A servo motor's encoder sits on the rear of its brake housing and needs a closed, IP55 cover; 20,000 a year. Heights count from the housing's rear face, positions from the axis.

- The housing has a spigot 53.96 mm across and 3.5 high, with an O-ring, and four M3 threads 9 mm deep at x 15.5, y 26 and each quarter turn. Screws are M3 x 35 with pan heads.
- Inside, a 46 mm board reaches 20.6 mm high. A connector on it, 9.5 mm wide, reaches 25 mm. Wires pass the board's upper edge.
- Outside: within 60 mm square, with the corners open for a key that reaches M5 screws at x and y 24.75.
- On top, 7 mm from the face, a 5.5 mm lead enters. Its outlet is held by two M3 screws, 9.5 mm to either side, which reach 3 mm into the cover.

At this volume a die casting in A380 gives the closed shape in one shot, with 0.5 degrees of draft outside and 1.5 inside. Only the mouth is turned: a 54 mm seat, 4.2 deep, so the faces meet before the spigot bottoms.

The cover is 32 mm long with a 2.5 mm end wall, which leaves over 4 mm above the connector. Four notches, 5 mm deep, sink the screw heads, so the 35 mm screws reach 8 mm into the housing. Beyond 24.5 mm the cavity narrows to 45 mm. If it ran on straight, only about 0.7 mm of metal would part it from the notches.

The lead's hole is 6 mm. The two outlet screw holes are blind, about 3.7 mm deep, so they open no way for water. Pads inside thicken the wall beneath them. The four shoulders without screws are cored from the mouth to keep thick metal out of the casting.

The part in build123d (millimetres):

```python
"""Encoder cover."""

import functools
import math
from build123d import *

SIDE = 60
FLAT = 39  # each side between its corner recesses
WAIST_D = 59  # floor of the corner recesses
EDGE_R = 1.5
COVER_Z = 132
REAR_Z = 164
COVER_L = REAR_Z - COVER_Z
DRAFT = 0.5  # outside of the die castings
CORE_DRAFT = 2
STOCK = 0.5  # on cast faces that are turned
LEAD_IN = 0.5
SPIGOT_D = 54
SEAT_L = 4.2
SHOULDER_X, SHOULDER_Y = 15.5, 26
M3_CLEAR = 3.4
NOTCH_DEPTH, NOTCH_X, NOTCH_Y, NOTCH_R = 5, 11.5, 22.5, 3.5
SHOULDER_CORE_D = 4.4
SHOULDER_CORE_L = 13
COVER_END_T, COVER_STEP, COVER_END_D = 2.5, 24.5, 45
COVER_PAD_W, COVER_PAD_Y, SIGNAL_THREAD = 4, 24, 3.8  # blind holes for the encoder outlet
SIGNAL_Z = 139
SIGNAL_SCREW_X = 9.5
ENCODER_HOLE = 6
UP = (Align.CENTER, Align.CENTER, Align.MIN)
DOWN = (Align.CENTER, Align.CENTER, Align.MAX)
ON_TOP = Plane((0, 0, 0), x_dir=(0, 0, 1), z_dir=(0, 1, 0))  # x to the rear, z up


def pinwheel(x, y):
    return [(x, y), (-y, x), (-x, -y), (y, -x)]


def lean(height, draft=CORE_DRAFT):
    """What a diameter loses over a height."""
    return 2 * height * math.tan(math.radians(draft))


TIE_HOLES = pinwheel(SHOULDER_X, SHOULDER_Y)  # cover screws
HOUSING_HOLES = pinwheel(-SHOULDER_X, SHOULDER_Y)


def section(profile):
    """Half a section through the axis, to be revolved."""
    with BuildSketch(Plane.XZ) as half:
        Polygon(*[(p[0] / 2, p[1]) for p in profile], align=None)
        for d, z, radius in (p for p in profile if len(p) == 3):
            fillet(half.vertices().sort_by_distance((d / 2, z, 0))[0], radius)
    return half.sketch


def body_outline(z):
    """The square with recessed corners."""
    with BuildSketch(Plane.XY.offset(z)) as outline:
        Rectangle(SIDE, FLAT)
        Rectangle(FLAT, SIDE)
        Circle(WAIST_D / 2)
        fillet(outline.vertices(), EDGE_R)
    return outline.sketch


def mouth(bore, face, way, edge=LEAD_IN):
    """The lead-in of a bore that starts at that face."""
    return [(bore + 2 * edge, face), (bore, face + way * edge)]


BEYOND = 1.5 * SIDE  # a diameter that clears the corners
CAVITY_D, CAVITY_DRAFT = SPIGOT_D - 2 * STOCK, 1.5
SEAT = [*mouth(SPIGOT_D, 0, 1), (SPIGOT_D, SEAT_L)]


@functools.cache
def encoder_cover_casting():
    with BuildPart() as casting:
        extrude(body_outline(-STOCK), COVER_L + STOCK, taper=DRAFT)
        revolve(section([(0, -STOCK), (CAVITY_D, -STOCK), (CAVITY_D - lean(COVER_STEP, CAVITY_DRAFT), COVER_STEP, 1.5), (COVER_END_D, COVER_L - COVER_END_T, 1.5), (0, COVER_L - COVER_END_T)]), mode=Mode.SUBTRACT)
        with BuildSketch(Plane.XY.offset(SEAT_L + STOCK)):
            with GridLocations(2 * SIGNAL_SCREW_X, 0, 2, 1):
                with Locations((0, COVER_PAD_Y + COVER_PAD_W / 2)):
                    Rectangle(COVER_PAD_W, COVER_PAD_W)
        extrude(amount=COVER_L - COVER_END_T - SEAT_L - STOCK, taper=-CAVITY_DRAFT)
        with BuildSketch(Plane.XY.offset(COVER_L - NOTCH_DEPTH)):
            with PolarLocations(0, 4):
                with Locations((NOTCH_X, NOTCH_Y)):
                    RectangleRounded(SIDE / 4, SIDE / 4, NOTCH_R, align=Align.MIN)
        extrude(amount=NOTCH_DEPTH, taper=-CORE_DRAFT, mode=Mode.SUBTRACT)
        with Locations(*[(x, y, -STOCK) for x, y in HOUSING_HOLES]):
            Cone(SHOULDER_CORE_D / 2, (SHOULDER_CORE_D - lean(SHOULDER_CORE_L, CAVITY_DRAFT)) / 2, SHOULDER_CORE_L, align=UP, mode=Mode.SUBTRACT)
    return casting.part


with BuildPart() as cover:
    add(encoder_cover_casting())
    revolve(section([(0, -1), (BEYOND, -1), (BEYOND, 0), *SEAT, (0, SEAT_L)]), mode=Mode.SUBTRACT)
    with Locations(*TIE_HOLES):
        Hole(M3_CLEAR / 2)
    with BuildSketch(ON_TOP):
        with Locations((SIGNAL_Z - COVER_Z, 0)):
            Circle(ENCODER_HOLE / 2)
    extrude(amount=SIDE / 2, mode=Mode.SUBTRACT)
    with Locations(ON_TOP.offset(SIDE / 2)):
        with Locations(*[(SIGNAL_Z - COVER_Z, side * SIGNAL_SCREW_X) for side in (1, -1)]):
            Cylinder(3 / 2, SIGNAL_THREAD, align=DOWN, mode=Mode.SUBTRACT)

result = cover.part
```
